The couch robot's elbow ends in a flat white disc of plastic on each side, and we want a dark, glossy centre there to finish it off.

A painted metal rim is already bonded to that face: 318 mm outside, 293 inside, 6 mm high. Your part lies within it, on the flat cover behind. Nothing is fastened through it and it carries nothing, but trolleys and elbows will brush past, and it gets wiped with disinfectant every day. The room is at 20 to 25 °C. We need six a year.

Gloss and colour right through the material point to black acrylic: it needs no paint, and a scratch bares no other colour. Fine scratches still catch the light as pale lines on black gloss, but they can be polished out. A laser cuts it from sheet and leaves a clean edge, which suits six a year. Alcohol would craze that edge, so the disinfectant must be free of it.

It is a plain disc of 292 mm, so 0.5 mm stays free all round inside the rim. That hides small errors in bonding, and it is far more than the disc grows over a few degrees.

At 5 mm thick it lies 1 mm below the 6 mm rim. Whatever brushes past meets the metal first, and the disc's edge can't be caught and levered off. There are no holes to collect dirt, and the whole back is there for the adhesive.

The part in build123d (millimetres):

```python
"""Elbow cap."""

from build123d import *

CAP_D = 292
CAP_T_ELBOW = 5


def drilled(holes):
    """The room that the drills, taps and counterbores leave."""
    rooms = []
    for h in holes:
        r = h.d / 2
        mouth = [(h.seat / 2, -3), (h.seat / 2, h.sunk), (r, h.sunk)] if h.seat else [(h.cone / 2, -3), (h.cone / 2, 0), (r, h.cone / 2 - r)] if h.cone else [(h.tap / 2, -3), (h.tap / 2, h.thread), (r, h.thread)] if h.tap else [(r, -3)]
        outline = Wire.make_polygon([(a, 0, b) for a, b in [(0, -3), *mouth, (r, h.depth), (0, h.depth + 0.6 * r)]])
        rooms.append(Solid.revolve(Face(outline), 360, Axis.Z).moved(Plane(h.at, z_dir=h.along).location))
    return rooms


def disc(r, x=0.0, y=0.0):
    return Face(Wire.make_circle(r, Plane((x, y, 0))))


face = disc(CAP_D / 2)
thickness = CAP_T_ELBOW
holes = ()
windows = ()

with BuildPart() as part:
    with BuildSketch():
        add(face)
        if windows:
            add(list(windows), mode=Mode.SUBTRACT)
    extrude(amount=thickness)
    if holes:
        add(drilled(holes), mode=Mode.SUBTRACT)

result = part.part
```
